- Upper half of a clamp round a boom's aluminium tube. The lower half carries the rod that tilts the boom.
- Tube: 32 mm square outside, corners rounded 12 mm. It must not be dented or scratched.
- Lower half: 58 mm wide, 48 mm long; its flat faces stop 0.5 mm below the tube's middle plane.
- Four M4 screws with 9 mm washers pass through both halves, 24 mm either side of the tube's middle, 8 and 40 mm from the rear edge.
- Usually the rod pushes the lower half against the tube. If the nozzle is caught and lifted with 100 N, the rod pulls the halves apart, mostly at the front screws, with about 600 N.
- Sun, dust and water.
- 20 a year.

Twenty a year do not pay for a mould, and a metal clamp would mark the tube. Sintered PA12 is tough, softer than aluminium, and takes the tube's rounded shape directly.

The bore copies the tube, 32 mm square with 12 mm corners, so the clamp cannot turn on it. The flat faces stop 0.5 mm above the middle plane. With the lower half that leaves a 1 mm gap, which stays open when the screws are tight, so they squeeze the tube and not each other's flanges.

The flanges are 10.5 mm thick, to spread the screws' load in a plastic that creeps. Over the tube the crown is 8 mm thick, with its top 24 mm above the tube's middle. It is held by screws 48 mm apart, and the tube presses on the middle 32 mm. If its front half alone takes the 600 N, that bends it with 300 x (24 - 8) = 4.8 N m, or 19 MPa, about 40% of the material's strength. In a 5 mm crown it would be 48 MPa, which is all that sintered PA12 bears.

The crown narrows to 38.6 mm between the screws, so their washers lie flat and a key reaches them.

The part in build123d (millimetres):

```python
"""Saddle cap. z runs forward along the tube from the boom's pivot, so the rear edge is at z = 430; y points up from the tube's middle."""

from build123d import *

ACT_TUBE = 32
REACH_TUBE = 632
SADDLE_Z, SADDLE_L, SADDLE_W, SADDLE_H, SADDLE_SCREWS = 430, 48, 58, 23, [(x, z) for x in (-24, 24) for z in (438, 470)]
CAP_TOP = 24  # leaves a crown of 8 over the tube, for the pull on the front screws
X, Y, Z = Vector(1, 0, 0), Vector(0, 1, 0), Vector(0, 0, 1)
CUT = Mode.SUBTRACT


def at(x=0, y=0, z=0, up=Z, across=None):
    """A place whose own z points along up."""
    return Location(Plane((x, y, z), x_dir=across or (Y if abs(up.X) > 0.9 else X), z_dir=up))


def outline(corners, plane=Plane.XY):
    """A sketch through corners (u, v) or (u, v, radius)."""
    with BuildSketch(plane) as sketch:
        Polygon(*[c[:2] for c in corners], align=None)
        for c in corners:
            if len(c) > 2:
                fillet(sketch.vertices().sort_by_distance((*c[:2], 0))[0], c[2])
    return sketch.sketch


def both_sides(half):
    """Corners, followed by their mirror images about u = 0."""
    return half + [(-c[0], *c[1:]) for c in reversed(half) if c[0]]


def block(xs, ys, zs, r=0, mode=Mode.ADD):
    """A box between limits, with upright edges of radius r."""
    corners = [(xs[i], ys[j], *([r] if r else [])) for i, j in ((0, 0), (1, 0), (1, 1), (0, 1))]
    extrude(outline(corners, Plane.XY.offset(zs[0])), zs[1] - zs[0], mode=mode)


def holes(d, depth, *places):
    """A hole down from each place."""
    with Locations(*places):
        Cylinder(d / 2, depth, align=(Align.CENTER, Align.CENTER, Align.MAX), mode=CUT)


def around(size, middle=0):
    return middle - size / 2, middle + size / 2


def saddle(s, high=SADDLE_H - 2):
    """Half of the clamp on the boom's tube, above (1) or below (-1), with a gap that stays open between their flat faces."""
    section = both_sides([(SADDLE_W / 2, s * 0.5), (SADDLE_W / 2, s * 11, 2), (19.3, s * 11), (19.3, s * high, 9)])
    extrude(outline(section, Plane.XY.offset(SADDLE_Z)), SADDLE_L)


def saddle_bores():
    block(around(ACT_TUBE), around(ACT_TUBE), (SADDLE_Z - 1, REACH_TUBE), 12, CUT)
    holes(4.5, 22, *[at(x, 11, z, Y) for x, z in SADDLE_SCREWS])


with BuildPart() as piece:
    saddle(1, CAP_TOP)
    saddle_bores()

result = piece.part
```
